After winding, each stator slot has to be closed on the bore side, so that no strand can work out through the mouth and touch the rotor.

From the shaft axis, the mouth is 2.5 mm wide and runs from 55 to 56 mm radius. Behind it the slot opens to 5.1 mm, lined on both flanks with 0.25 mm of paper. The copper begins at 57 mm radius. The core is 46 mm long and the paper stands out 2.5 mm at each end. The piece is pushed in endways by hand and then varnished in place.

The rotor's magnets pass 0.75 mm inside the bore with a changing field, so nothing here may conduct or be magnetic. The winding runs at about 90 °C. Each machine has 36 slots: 108,000 a year.

A plain flat strip is enough. Glass laminate G10 neither conducts nor is magnetic, and it is stiff enough to be pushed in from one end. It comes as strip and is simply cut to length.

The thickness is 1 mm, which fills the space between the tooth tips at 56 mm radius and the copper at 57 mm.

The width is 4.2 mm. Between the papers the slot measures about 4.6 mm, so the strip slides in with roughly 0.2 mm to spare on each side. It overlaps the tooth tips by 0.85 mm on either side of the 2.5 mm mouth and cannot fall through.

At 51 mm it is as long as the paper, so the slot is covered from end to end.

The part in OpenSCAD (millimetres):

```openscad
// Slot wedge, centred on its own middle, which lies 56.5 mm from the shaft axis.
// x points outward from the shaft, y across the slot, z along the shaft.

$fn = 96;

STACK = 46;
LINER_CUFF = 2.5;
WEDGE_T = 1;
WEDGE_W = 4.2;

module wedge() {
    cube([WEDGE_T, WEDGE_W, STACK + 2 * LINER_CUFF], center = true);
}

wedge();
```
